Each of a robot arm's four large joints needs a coupling from the servo to the link it turns: 4,000 a year. The servo's output has 25 spline teeth, 5.9 mm over the tips and 5.4 mm at the roots, stands 4.5 mm out of its boss and is tapped M3 for a pan screw with a 5.6 mm head. The link is a 3 mm plate whose face lies 11.5 mm from that boss. It has an 8 mm hole on the axis and three 2.9 mm holes at a radius of 8 mm, at -90°, 0° and 90°. The strongest servo stalls at 1.96 N m. Lost motion would show at the fingertips, and the joint reverses constantly.

Lost motion rules out a loose or moulded socket, so I turn the horn from 6061-T6 bar and broach the spline 0.02 mm tight, as a push fit. The socket is 4 mm deep; the spline meets its floor, and the hub stands 0.5 mm off the boss. A groove at the floor gives the broach's chips somewhere to go.

At stall the teeth carry 1.96 / 0.00283 = 690 N. On about 2.5 mm of full engagement this is some 45 MPa, which the alloy bears easily.

The hub is 10 mm across and 11 mm long, and ends in a 21 mm flange 3 mm thick. A 7.8 mm pilot, 2 mm high, centres the link. The centre screw's head sits in a 6 mm bore on a 2.5 mm web, below the link. Four M2.5 threads on a 16 mm circle let the horn go on in any quarter.

The part in build123d (millimetres):

```python
"""Servo horn; z = 0 is the hub's end, 0.5 mm off the servo's boss, and the link lies on the flange at z = 11."""

from math import cos, radians, sin
from build123d import *

CLEAR_M3 = 3.2
LEAD_IN = 0.3  # chamfer on the rims of hub, flange and pilot, and at the socket's mouth
SPLINE_TEETH = 25
SPLINE_D = 5.9
SPLINE_ROOT = 5.4
SPLINE_TIGHT, SOCKET_DEPTH = 0.02, 4  # a push fit without lost motion
CHIP_GROOVE_D, CHIP_GROOVE_W = 7.2, 0.9  # the broach runs out in this groove at the socket's floor
HUB_D, HORN_D, HORN_L, HORN_FLANGE_T, HORN_PCD = 10, 21, 11, 3, 16
PILOT_D = 7.8
PILOT_H = 2
HORN_WEB, HEAD_BORE = 2.5, 6
ON_FLOOR = (Align.CENTER, Align.CENTER, Align.MIN)
HANGING = (Align.CENTER, Align.CENTER, Align.MAX)


def polar(radius, angle):
    return radius * cos(radians(angle)), radius * sin(radians(angle))


def spline_points(under=0):
    return [polar(((SPLINE_ROOT if k % 2 else SPLINE_D) - under) / 2, 180 * k / SPLINE_TEETH) for k in range(2 * SPLINE_TEETH)]


def spline_socket(length):
    """The room that a hub leaves for the servo's spline and its centre screw."""
    with BuildPart() as socket:
        with BuildSketch():
            Polygon(*spline_points(SPLINE_TIGHT), align=None)
        extrude(amount=SOCKET_DEPTH)
        with Locations((0, 0, SOCKET_DEPTH)):
            Cylinder(CHIP_GROOVE_D / 2, CHIP_GROOVE_W, align=HANGING)
        Cone(SPLINE_D / 2 + LEAD_IN, SPLINE_D / 2 - LEAD_IN, 2 * LEAD_IN, align=ON_FLOOR)
        Cylinder(CLEAR_M3 / 2, length, align=ON_FLOOR)
    return socket.part


def splined_hub(flange_d, length):
    """Hub, flange and pilot, with the spline's socket and the counterbore for the centre screw."""
    with BuildPart() as hub:
        Cylinder(HUB_D / 2, length, align=ON_FLOOR)
        with Locations((0, 0, length)):
            Cylinder(flange_d / 2, HORN_FLANGE_T, align=HANGING)
            Cylinder(PILOT_D / 2, PILOT_H, align=ON_FLOOR)
        rims = hub.edges().filter_by(GeomType.CIRCLE)
        chamfer(rims.group_by(Axis.Z)[0] + rims.group_by(Axis.Z)[-1] + rims.group_by(SortBy.RADIUS)[-1], LEAD_IN)
        add(spline_socket(length), mode=Mode.SUBTRACT)
        with Locations((0, 0, SOCKET_DEPTH + HORN_WEB)):
            Cylinder(HEAD_BORE / 2, length, align=ON_FLOOR, mode=Mode.SUBTRACT)
    return hub.part


with BuildPart() as horn:
    add(splined_hub(HORN_D, HORN_L))
    with PolarLocations(HORN_PCD / 2, 4):
        Hole(2.5 / 2)  # M2.5

result = horn.part
```
